- Shuts a nut and four springs into the underside of a sliding block; 1,000 needed a year.
- Datum: centre of the block's underside. The block is 17 x 23.2 mm with 3.5 mm corners and runs in a close pocket 17.07 mm wide and 23.6 mm long, which this part must not touch.
- Threads in the block: M1.6 on 11.6 x 18.4 mm. The screw heads are 1.3 mm high.
- Two springs, 6 mm across, at y = ±7.5 press down with up to 170 N together at full grip; two small ones add 13 N.
- The nut's lower end passes through and moves 1.2 mm: an 8 mm barrel with wings 20.8 x 3 mm along y, joined by 2.6 mm radii. Above it the nut has a waist of 8 x 8.5 mm with 1.2 mm corners, which must land on this plate to end that travel. It can land when the screw's friction falls to 0.1: nut and large springs then press down with up to 230 N together.
- At the bottom of the travel, the pocket's floor lies 3.4 mm under the block.

Full grip pulls this plate away from its block, so it is a loaded part and not just a lid. The four M1.6 screws share 183 N, about 46 N each. But the springs press about 2.1 mm from the middle line and the screws stand at 5.8 mm, so the plate also pries on its outer edge at 8.2 mm. That raises the pull to at most 46 x 6.1 / 2.4 = 117 N each, or 92 N/mm² on 1.27 mm² of thread. If the nut lands on the plate, 230 + 13 = 243 N makes that at most 154 N each, or 122 N/mm². Even soft stainless screws yield only at 210 N/mm², so they hold.

I cut it by laser from 1.5 mm sheet of 304. With the 1.3 mm heads under it, that uses 2.8 of the 3.4 mm above the pocket's floor, so a much thicker plate has no room.

The outline is 16.4 mm wide. Its long cut edges stay 0.3 mm inside the block's sliding faces. Its ends are flush with the block's, 0.2 mm from the pocket's ends, and the nut lets the plate shift by only 0.1 mm, so no edge can scratch the pocket. The opening follows the nut with 0.1 mm all round: wide enough for the nut to float, yet narrow enough under the wings to leave the 6 mm springs a ledge on both sides. Between barrel and wings, its four rounded corners catch the nut's waist. Clearance holes of 1.8 mm let the plate settle on its screws.

The part in CadQuery (millimetres):

```python
"""Yoke plate. It shuts the nut and the springs into the yoke, which is the sliding block.

The origin is the middle of the plate's lower face; its upper face, at z = 1.5, lies against the block's underside.
"""

import cadquery as cq

STOP_HOLE = 1.8
NUT_W = 8
NUT_FILLET = 2.6
NUT_FLOAT = 0.1
WING_L = 20.8
WING_W = 3
YOKE_D = 23.2
YOKE_R = 3.5
PLATE_W = 16.4
PLATE_T = 1.5
PLATE_SCREW_PITCH = (11.6, 18.4)
PLATE_SCREWS = [(sx * PLATE_SCREW_PITCH[0] / 2, sy * PLATE_SCREW_PITCH[1] / 2) for sx in (-1, 1) for sy in (-1, 1)]


def nut_body(height, gap=0):
    """The nut's barrel and wings; with a gap, their way through the yoke and its plate."""
    barrel = cq.Workplane("XY").circle(NUT_W / 2 + gap).extrude(height)
    wings = cq.Workplane("XY").slot2D(WING_L + 2 * gap, WING_W + 2 * gap, 90).extrude(height)
    return (
        barrel.union(wings)
        .edges("|Z")
        .filter(lambda e: abs(e.Center().x) < WING_W and abs(e.Center().y) < NUT_W / 2)
        .fillet(NUT_FILLET - gap)
    )


plate = (
    cq.Workplane("XY")
    .rect(PLATE_W, YOKE_D)
    .extrude(PLATE_T)
    .edges("|Z")
    .fillet(YOKE_R)
    .cut(nut_body(PLATE_T, NUT_FLOAT))
    .faces(">Z")
    .workplane(origin=(0, 0, PLATE_T))
    .pushPoints(PLATE_SCREWS)
    .hole(STOP_HOLE)
)

result = plate
```
